- This piece hoods the upper end of a bundle of air muscles behind the shoulder, so that nothing catches on it.
- Datum: a point on the shoulder's back. X runs up the shoulder, Y across it and Z away from the body.
- Bundle: 42 mm wide and 14 mm thick. Its middle passes X 17, Y -7, Z 19 and ends at X 54, Y -9, Z 7.
- From there a metal strap lock, 46 mm wide and 10 mm thick, runs on to X 78, Z -2. A 38 mm strap leaves it over the shoulder.
- The shoulder's mesh carries the piece. It lies near Z 0 on both sides of the bundle up to X 40, then curves away with the shoulder: at X 76 it is 13 mm from the point Y 34, Z 0 and 19 mm from the point Y -34, Z 0. Toward the arm (Y below 0 on the right shoulder) it ends at Y -48. Its lower border runs from X -1 at Y 52 to X 16 at Y -48.
- No load but knocks and rubbing. The muscles slide a little beneath it.
- 120 a year, for right and left alike.

The hood must keep its arch without a frame and be soft to bump into. Leather 3 mm thick does both. It is stretched wet over a form, dried and trimmed, so the only tool is the form.

The shape is half a tapered tube, 76 mm long. Inside, it is 104 mm wide and 55 mm high at the lower end, and 68 by 28 mm at the upper. The lower mouth lets the muscles in and the upper one lets the strap out. The taper follows the bundle as it dips toward the shoulder, and lets the dried leather slip off the form.

About 20 mm stays free over the middle of the strands, so they can move without rubbing. The two long edges end in one plane, 0.5 mm above the datum. Sewn straight to the mesh, they would miss much of it: at the upper end they stand 13 mm off it on the neck's side and 19 mm on the arm's, and below X 34 the arm's edge lies beyond the mesh, by 16 mm at the lower end. Leather cut to follow the mesh would differ from right to left, so a soft strip along each edge is to bridge this instead. The mesh's designer is asked for two strips per shoulder, of the same mesh, 45 mm wide and 80 mm long: up to 25 mm free, and 10 mm for the seam on either side. They are sewn to the outside of the leather, as the strap lock leaves only 2 mm inside the arm's edge. Toward the lower end, the arm's strip turns in under the edge and is sewn along the mesh's border. The model still lacks these strips, and they must be added before the piece is made. The arch is symmetric across Y, so one form serves both shoulders.

CAD program (build123d, mm):

```python
"""Shoulder cap."""

import math
from bisect import bisect
from itertools import accumulate
from build123d import *

UPRIGHT = Plane((0, 0, 0), (0, 0, 1), (0, 1, 0))  # rows that part into front and back
LEATHER = 3
CAP = [(0, -52, 52, -55, 55, 2.1, 2.1), (40, -44, 44, -41, 41, 2.2, 2.2), (76, -34, 34, -28, 28, 2.3, 2.3)]  # from the rim upward
CAP_TRIM = 0.5  # strips of mesh, still to be added, are to join the long edges to the shoulder


def arch(row, side):
    """Half of a row's outline, from side to side."""
    x, y0, y1, z0, z1, above, below = row
    high, power = (z1, above) if side > 0 else (z0, below)
    turns = [(math.cos(k * math.pi / 200), round(math.sin(k * math.pi / 200), 9)) for k in range(201)]
    fine = [complex((y0 + y1) / 2 + (y1 - y0) / 2 * math.copysign(abs(c) ** (2 / power), c), high * s ** (2 / power)) for c, s in turns]
    run = [0, *accumulate(abs(b - a) for a, b in zip(fine, fine[1:]))]
    spots = [(bisect(run, s := run[-1] * k / 12) - 1, s) for k in range(1, 12)]
    points = [fine[0], *(fine[i] + (fine[i + 1] - fine[i]) * (s - run[i]) / (run[i + 1] - run[i]) for i, s in spots), fine[-1]]
    ways = [Vector(0, 0, way * side * run[-1] / 12) for way in (1, -1)]
    return Edge.make_spline([Vector(x, p.real, p.imag) for p in points], ways, parameters=list(range(13)), scale=False)


def even(rows):
    """Rows at even steps, on curves that pass through the given ones and never overshoot them."""
    steps = [math.hypot(b[0] - a[0], max(abs(v - u) for u, v in zip(a[1:5], b[1:5]))) for a, b in zip(rows, rows[1:])]
    rates = [[(v - u) / h for u, v in zip(a, b)] for a, b, h in zip(rows, rows[1:], steps)]
    slopes = [rates[0], *([2 * p * q / (p + q) if p * q > 0 else 0 for p, q in zip(a, b)] for a, b in zip(rates, rates[1:])), rates[-1]]
    out, count = [], max(round(sum(steps) / 10), 6 * len(rows) - 4)
    for i in range(count):
        s, k = i * sum(steps) / (count - 1), 0
        while k < len(steps) - 1 and s > steps[k]:
            s, k = s - steps[k], k + 1
        t, h = s / steps[k], steps[k]
        out.append([(1 + 2 * t) * (1 - t) ** 2 * a + t * (1 - t) ** 2 * h * p + t * t * (3 - 2 * t) * b + t * t * (t - 1) * h * q
                    for a, b, p, q in zip(rows[k], rows[k + 1], slopes[k], slopes[k + 1])])
    return out


def arches(rows, side, grow):
    """The half outlines of all rows, moved out by grow, square to the surface."""
    edges = [arch(r, side) for r in even(rows)]
    if not grow:
        return edges
    grid = [[(e.position_at(j / 12), e.tangent_at(j / 12)) for j in range(13)] for e in edges]
    grown = []
    for k, line in enumerate(grid):
        points = []
        for (p, way), (before, _), (after, _) in zip(line, grid[max(k - 1, 0)], grid[min(k + 1, len(grid) - 1)]):
            out, climb = Vector(0, way.Z, -way.Y) * side, after - before
            points.append(p + out * grow * math.hypot(1, out.dot(climb) / climb.X))
        step = (points[1] - points[0]).length
        grown.append(Edge.make_spline(points, [line[0][1] * step, line[-1][1] * step], parameters=list(range(13)), scale=False))
    return grown


def body(rows, grow=0, side=0, at=UPRIGHT):
    """A smooth solid through the rows, or one half of it."""
    if side:
        outlines = [Wire([e, Edge.make_line(e @ 1, e @ 0)]) for e in arches(rows, side, grow)]
    else:
        outlines = [Wire(pair) for pair in zip(arches(rows, 1, grow), arches(rows, -1, grow))]
    return Solid.make_loft([at * w for w in outlines])


def cloth(form, thick, *trims):
    """Cloth as it lies on form(0): open at the form's flat ends, and trimmed at planes that face the part that stays."""
    outside, inside = form(thick).faces(), form(0).faces()
    ends, mouths = outside.filter_by(GeomType.PLANE), inside.filter_by(GeomType.PLANE)
    hems = [(end - mouths.sort_by_distance(end.center())[0]).face() for end in ends]
    with BuildPart() as piece:
        add(Solid(Shell([*(outside - ends), *(inside - mouths), *hems])))
        for plane in trims:
            split(bisect_by=plane)
    return piece.part


def from_height(z):
    return Plane.XY.offset(z)


def cap_form(grow):
    return body(CAP, grow, at=Plane.XY)


result = cloth(cap_form, LEATHER, from_height(CAP_TRIM))
```
